A winch lays its cable evenly by moving a guide along a lead screw. Without a second support the guide would turn with the screw. Design that support.

It runs parallel to the lead screw, 45 mm below it, between two 15 mm thick aluminium side plates whose inner faces are 148 mm apart. The plates have a 4.5 mm hole on its axis. It should also help to keep them at their distance.

The guide slides over it on a printed nylon boss, 38 mm long and 16 mm outside, which will be bored to suit. It travels 55 mm to each side of the middle. The cable presses on the guide with up to 55 N, square to the axis; assume that all of it lands here, in mid-span. Damp and some dust, no lubrication. One per winch, 100 a year.

A round rod with a smooth surface is all the nylon boss needs. Bright 304 bar comes smooth and straight enough, so only the ends are worked: faced to 148 mm, chamfered and tapped.

I choose 8 mm. Under 55 N in the middle the moment is 55 × 148 / 4 = 2.0 N m, the stress 40 MPa and the sag about 0.1 mm. A 6 mm rod would sag three times as much, and an M4 thread would leave only 1 mm of wall in its ends. Here 2 mm remain, and the boss keeps 4 mm round its bore.

The end faces butt against the side plates. M4 screws through the plates' holes draw them onto the rod, so it spaces them as well. The threads are 12 mm deep. The steel is passivated and runs dry.

The model, in FreeCAD:

```python
"""Wind rod."""

import FreeCAD as App
import Part
from FreeCAD import Vector

PITCH = {3: 0.5, 4: 0.7, 5: 0.8, 6: 1, 8: 1.25, 10: 1.5}
CHEEK_X = 74
WIND_ROD_D = 8
WIND_ROD_TAP = 12
Z = Vector(0, 0, 1)


def rounds(rows):
    """Cylinders, each given as (diameter, start, direction, length)."""
    return [Part.makeCylinder(d / 2, length, Vector(*start), way) for d, start, way, length in rows]


def core_d(size):
    return round(size - PITCH[size], 1)


def tapped(body, size, starts, way, depth):
    """Blind threads; the core hole runs three pitches deeper."""
    for hole in rounds([(size, at, way, depth) for at in starts]):
        body = body.cut(hole)
    for hole in rounds([(core_d(size), at, way, depth + 3 * PITCH[size]) for at in starts]):
        body = body.cut(hole)
    return body


rod = Part.makeCylinder(WIND_ROD_D / 2, 2 * CHEEK_X, Vector(0, 0, -CHEEK_X))
rod = rod.makeChamfer(0.5, [e for e in rod.Edges if isinstance(e.Curve, Part.Circle)])
rod = tapped(rod, 4, [(0, 0, CHEEK_X)], Z * -1, WIND_ROD_TAP)
rod = tapped(rod, 4, [(0, 0, -CHEEK_X)], Z, WIND_ROD_TAP)

result = rod
Part.show(result)
```
